- Housing of a machine's operating panel; its front is a separate door. Datum: middle of the back's outside; depths run forward.
- Door: outer face at depth 130, rim 26 deep, fitting over the case. It carries a row of eight button holes on a 52 mm pitch and a screen reaching 42 mm behind its face. M4 screws: left side, heights ±160, depth 112. Hinges: right side, heights 141 and -117, M4 screws 18 mm above and below, at depth 92.
- Stand below: M6 screws at ±214 mm across, depths 16 and 92; cables enter through a 54 mm tube between them.
- Terminal strip inside, low on the back: 80 deep, two M4 fixings 284 mm apart.
- Alarm unit on top, 1.9 kg: M5 screws 120 mm apart.
- Service socket on the right wall: M4 screws 70 mm apart.
- 24 a year.

Depth is the tight dimension. The terminals end 82 mm from the outside of the back, and the screen's rear is at 88, so they pass with 6 mm between them. The case's rim is at 126 mm, just behind the door's sheet.

A width of 456 mm keeps the stand's outer screws inside the side walls and takes the row of buttons. The height is 420 mm.

The case is one blank of 2 mm DC01, laser-cut with every opening, folded up on four sides and welded at the corners. No tool is needed beyond the press brake's own, which suits 24 a year.

Two millimetres hold fewer than three turns of an M4 thread. So the door, hinge and stand screws go into pressed-in nuts, and the terminal strip stands on pressed-in studs. Alarm and socket have their own threads and need only clearance holes, with a 16 mm hole each for wires. Powder coat finishes it, with the threads masked.

The model, in build123d:

```python
"""Panel case, drawn lying on its back: x runs to the right, y is height and z is depth.

So UP looks out of the case's front, FRONT out of its underside and BACK out of its top.
"""

from build123d import *

UP = (0, 0, 1)
LEFT = (-1, 0, 0)
RIGHT = (1, 0, 0)
FRONT = (0, -1, 0)
BACK = (0, 1, 0)
SIDES = (-1, 1)
CUT = Mode.SUBTRACT
CLEAR = {3: 3.4, 4: 4.5, 5: 5.5, 6: 6.6, 8: 9}
EDGE_BREAK = 0.3  # filed at the bench before coating: the ends of tubes and profiles, and sheets that fit neither the tumbler nor the mill
CLINCH = {3: (4.2, 6.3, 1.5), 4: (5.4, 7.9, 2), 6: (8.75, 11, 4)}  # self-clinching nuts: hole, body, height; standoffs M3 take the same hole
STUD_D = 4  # hole of a flush clinch stud M4
SHEET_T = 2
CABINET = (456, 300, 150)
PANEL = (456, 420, 126)
DOOR_D = 26
DOOR_SCREW = 18
GLAND_HOLE = 20.5
GLAND_Z = 70
TERMINALS, TERMINALS_Y, PANEL_TERMINALS_X = (270, 44, 80), -85, 25
NECK = (60, 3)
STAND_SCREW = (214, 38)
STAND_Z = 54
STAND_SCREWS = [(a * STAND_SCREW[0], b * STAND_SCREW[1]) for a in SIDES for b in SIDES]
NECK_BORE = NECK[0] - 2 * NECK[1]
ALARM_X = 8
ALARM_SCREW = 60
SOCKET_AT = (-135, 55)
HINGES = {PANEL: (141, -117), CABINET: (100, -100)}
HINGE_SCREW = (18, 12)


def block(x, y, z, mode=Mode.ADD):
    """A box between two values on each axis."""
    with Locations((min(x), min(y), min(z))):
        Box(max(x) - min(x), max(y) - min(y), max(z) - min(z), align=Align.MIN, mode=mode)


def mid(width, at=0):
    return at - width / 2, at + width / 2


def bosses(points, way, d, length, mode=Mode.ADD):
    """Cylinders that stand out from the points along way."""
    with Locations(*[Plane(p, z_dir=way) for p in points]):
        Cylinder(d / 2, length, align=(Align.CENTER, Align.CENTER, Align.MIN), mode=mode)


def holes(points, way, d, depth):
    """Holes into a face that looks along way."""
    bosses(points, -Vector(way), d, depth, CUT)


def folded(plane, line, t=SHEET_T, r=None):
    """The section of a bent sheet, from the corners of its middle line."""
    with BuildSketch(plane) as section:
        with BuildLine():
            FilletPolyline(*line, radius=(r or t) + t / 2)
        trace(line_width=t)
    return section.sketch


def pan(size, t=SHEET_T):
    """A sheet with four sides folded up; its back lies on z = 0. The welds of a case's corners aren't drawn."""
    w, h, d = size
    with BuildPart() as sheet:
        for plane, span, length in ((Plane.XZ, w, h), (Plane.YZ, h, w)):
            side = span / 2 - t / 2
            extrude(folded(plane, [(-side, d), (-side, t / 2), (side, t / 2), (side, d)], t), length / 2 - 2 * t, both=True)
        for s in SIDES:  # the sides reach into the corners
            block((s * w / 2, s * (w / 2 - t)), mid(h - 2 * t - 0.6), (2 * t, d))
            block(mid(w - 2 * t - 0.6), (s * h / 2, s * (h / 2 - t)), (2 * t, d))
        chamfer(sheet.edges().filter_by_position(Axis.Z, d / 2, d).filter_by(lambda edge: edge.length > t + EDGE_BREAK), EDGE_BREAK)
    return sheet.part


def door_screws(size):
    """A door hangs on hinges at its right side, and is screwed shut at its left."""
    return [(-size[0] / 2, b * (size[1] / 2 - 50), size[2] + 2 * SHEET_T - DOOR_SCREW) for b in SIDES]


def hinge_depth(size):
    """The pins lie at the edge of the door's rim, so that it swings clear of the case."""
    return size[2] + 2 * SHEET_T - DOOR_D


def hinge_screws(size, x, leaf):
    """Leaf -1 lies on the case, leaf 1 on the door."""
    return [(size[0] / 2 + x, y + s * HINGE_SCREW[0], hinge_depth(size) + leaf * HINGE_SCREW[1]) for y in HINGES[size] for s in SIDES]


def cabinet_case(size, glands=(), stand=False):
    with BuildPart() as case:
        add(pan(size))
        if glands:
            holes([(x, -size[1] / 2, GLAND_Z) for x in glands], FRONT, GLAND_HOLE, SHEET_T)
        if stand:
            holes(door_screws(size), LEFT, CLINCH[4][0], SHEET_T)
            holes(hinge_screws(size, 0, -1), RIGHT, CLINCH[4][0], SHEET_T)
            holes([(x, -size[1] / 2, STAND_Z + z) for x, z in STAND_SCREWS], FRONT, CLINCH[6][0], SHEET_T)
            holes([(0, -size[1] / 2, STAND_Z)], FRONT, NECK_BORE, SHEET_T)
    return case.part


TERMINAL_SCREWS = [(s * (TERMINALS[0] / 2 + 7), TERMINALS_Y) for s in SIDES]

w, h, _ = PANEL
with BuildPart() as box:
    add(cabinet_case(PANEL, stand=True))
    holes([(ALARM_X + s * ALARM_SCREW, h / 2, STAND_Z) for s in SIDES], BACK, CLEAR[5], SHEET_T)
    holes([(ALARM_X, h / 2, STAND_Z)], BACK, 16, SHEET_T)
    holes([(w / 2, SOCKET_AT[0] + s * 35, SOCKET_AT[1]) for s in SIDES], RIGHT, CLEAR[4], SHEET_T)
    holes([(w / 2, *SOCKET_AT)], RIGHT, 16, SHEET_T)
    holes([(PANEL_TERMINALS_X + x, y, SHEET_T) for x, y in TERMINAL_SCREWS], UP, STUD_D, SHEET_T)

result = box.part
```
